The oven door's sealing plate floats on springs, and hangs from a crosspiece inside the door, which is the part I need. Take x from the door's middle and y back from its face.

It fits between two uprights 856.1 mm apart, and is welded to both. Two guide screws with 12 mm shoulders, at x ±250, pass through it along y and must slide freely. With the door open, their heads stop on its front face at y 17. Round each screw a spring of 32 mm diameter seats on the rear face at y 42.4 and pushes forward with 760 N. A stiffener, 750 mm long and 25.4 mm high, lies against the underside from y 17 to 67.8.

The plate and its shields weigh about 60 kg and hang on these two screws. The plate may reach 200 °C while the frame stays cool, so the screws move about 1.6 mm apart. It has to stay located sideways all the same. Sixty a year.

One screw locates the plate and the other lets it grow. At x −250 there is a round hole of 12.3 mm. At x 250 there is a slot, 17 mm long and 12.3 mm high, which gives the shoulder 2.5 mm each way for a growth of 1.6 mm. Both carry the plate's weight at the same height, so it hangs level.

The piece is tube of mild steel S235, 50.8 × 25.4 mm with a 2.5 mm wall, sawn to 856.1 mm and coated with the door. Its 50.8 mm face stands upright and gives each 32 mm spring a full seat. The holes go through both walls, so each screw is guided at two places 25.4 mm apart over all and stays square.

Even without its stiffener, the drilled section would see 760 N × 178 mm / 2,160 mm³ = 63 N/mm² from the springs, and 294 × 178 / 4,230 = 12 from the plate's weight.

CAD program (build123d, mm):

```python
"""Door tube. The sealing plate hangs in its hole and slot. Here y = 0 is the tube's front face, which lies 17 behind the door's face."""

import math
from build123d import *

FRONT = Rot(90, 0, 0)
CUT = Mode.SUBTRACT
T = 1.52
TUBE = 50.8
TUBE_FLAT = 25.4
POST_WALL = 2.5
SHIM_T = 0.91
WIDTH = 880
SIDE_X = WIDTH / 2
BACKING_T = 9.525
FLOAT_SPAN = 250
GUIDE_HOLE = 12.3
GUIDE_SLOT = 17
DOOR_FRAME_X = SIDE_X - T - SHIM_T


def filleted(points, closed):
    """Lines and arcs through (point, radius) pairs."""
    ends, count = [], len(points)
    for k, (point, radius) in enumerate(points):
        if not radius or not closed and k in (0, count - 1):
            ends.append((point, None, point))
            continue
        back, ahead = (points[k - 1][0] - point).normalized(), (points[(k + 1) % count][0] - point).normalized()
        half = math.acos(back.dot(ahead)) / 2
        leg = radius / math.tan(half)
        ends.append((point + back * leg, point + (back + ahead).normalized() * (radius / math.sin(half) - radius), point + ahead * leg))
    edges = []
    for k, (start, middle, end) in enumerate(ends):
        if middle is not None:
            edges.append(Edge.make_three_point_arc(start, middle, end))
        following = ends[(k + 1) % count][0]
        if (closed or k < count - 1) and (following - end).length > 1e-6:
            edges.append(Edge.make_line(end, following))
    return Wire(edges)


def outline(points):
    """A face through corners (u, v) or (u, v, radius)."""
    return Face(filleted([(Vector(p[0], p[1]), p[2] if len(p) > 2 else 0) for p in points], True))


def oblong(width, height, radius=0, u=0, v=0):
    return outline([(u + a * width / 2, v + b * height / 2, radius) for a, b in ((-1, -1), (1, -1), (1, 1), (-1, 1))])


def extruded(plane, way, sketch, start, end, mode):
    faces = sketch if isinstance(sketch, list) else [sketch]
    extrude([Pos(Vector(way) * start) * plane.location * face for face in faces], amount=end - start, dir=way, mode=mode)


def along_x(sketch, start, end, mode=Mode.ADD):
    """Extrudes a sketch in y and z."""
    extruded(Plane.YZ, (1, 0, 0), sketch, start, end, mode)


def along_y(sketch, start, end, mode=Mode.ADD):
    """Extrudes a sketch in x and z."""
    extruded(Plane.XZ, (0, 1, 0), sketch, start, end, mode)


def drilled(places, diameter, depth):
    """Holes that go into each place along its -z."""
    with Locations(*places):
        Cylinder(diameter / 2, depth, align=(Align.CENTER, Align.CENTER, Align.MAX), mode=CUT)


def box_tube(width, height, u, v, wall=POST_WALL):
    return Face(oblong(width, height, wall + 1, u, v).outer_wire(), [oblong(width - 2 * wall, height - 2 * wall, 1, u, v).outer_wire()])


def door_cross_tube():
    along_x(box_tube(TUBE_FLAT, TUBE, TUBE_FLAT / 2, 0), BACKING_T - DOOR_FRAME_X, DOOR_FRAME_X - BACKING_T)


with BuildPart() as tube:
    door_cross_tube()
    drilled([Pos(-FLOAT_SPAN, 0, 0) * FRONT], GUIDE_HOLE, TUBE_FLAT)
    along_y(oblong(GUIDE_SLOT, GUIDE_HOLE, GUIDE_HOLE / 2, FLOAT_SPAN), 0, TUBE_FLAT, CUT)  # the hot plate grows along this slot

result = tube.part
```
